Sand must not creep in where a rover's cloth gaiter ends on a square spine tube, 38.1 mm across. The gaiter's cuff is a regular hexagon, 55 mm across flats and 10 mm long, with two flats parallel to the tube's top and bottom; between cuff and tube, on the middle of one side face, sits a flat switch 8 mm wide and 3 mm thick, and a 1.6 mm lead, already fitted with its plug, runs past at 21.5 mm out from the tube's centre on that side and 8 mm up. The cuff is stitched to the part between, which is glued to the tube, so nothing slides here, and four are wanted a year.

What fills this gap must press on tube and switch, close round the lead, and let a needle through. Felt does all three and stops fine sand, so I cut the collar by laser from 10 mm felt, as thick as the cuff is long.

The outside follows the hexagon, 55.15 mm across flats, so that it fills the cuff. The square opening is 37.3 mm, which squeezes the felt 0.4 mm against each face of the tube. At the tube's corners about 2 mm of felt remains.

A notch in one side fits over the switch, again 0.4 mm tight on each edge and on its face. The lead has its own 1.6 mm hole, with a slit out to the edge, because its plug could not be threaded through. A slit 0.4 mm wide would fail to keep sand out: it would be an open gap about 5 mm long, right through the collar, and fine sand could pass it. So the slit is a single knife cut, made after the laser has done its work, from the hole straight out to the edge. It takes no felt away, and the program therefore shows the hole alone. The tube stretches the felt and could pull the cut open, so once the lead is in, the cut's lips are stuck together with the glue that holds the collar to the tube.

The part in CadQuery (millimetres):

```python
"""Rear collar. z runs along the tube, with x = y = 0 at the tube's centre; the tube's top faces +y, and the switch and its lead lie toward -x."""

import math
import cadquery as cq

OUTER = 38.1
GAITER_T = 0.5
GAITER_WAIST = 27.7
CUFF_L, CUFF_GRIP = 10, 0.4  # the cuff's length, and how far the felt is squeezed on each face
END_SWITCH, SWITCH_LEAD, SWITCH_LEAD_AT = (20, 8, 3), 1.6, (-21.5, 8)

switch_reach = OUTER / 2 + END_SWITCH[2] - CUFF_GRIP
opening = (
    cq.Workplane("XY")
    .rect(OUTER - 2 * CUFF_GRIP, OUTER - 2 * CUFF_GRIP)
    .extrude(CUFF_L)
    .union(
        cq.Workplane("XY")
        .box(switch_reach, END_SWITCH[1] - 2 * CUFF_GRIP, CUFF_L, centered=(False, True, False))
        .translate((-switch_reach, 0, 0))
    )
)

# Felt that fills a cuff, with a hole for the lead
result = (
    cq.Workplane("XY")
    .polygon(6, 2 * (GAITER_WAIST - GAITER_T / 4) / math.cos(math.radians(30)))
    .extrude(CUFF_L)
    .cut(opening)
    .faces(">Z")
    .workplane(origin=(0, 0, 0))
    .moveTo(*SWITCH_LEAD_AT)
    .hole(SWITCH_LEAD)  # a knife cut from here toward -x, out to the edge, lets the lead in; it takes no felt away
)
```
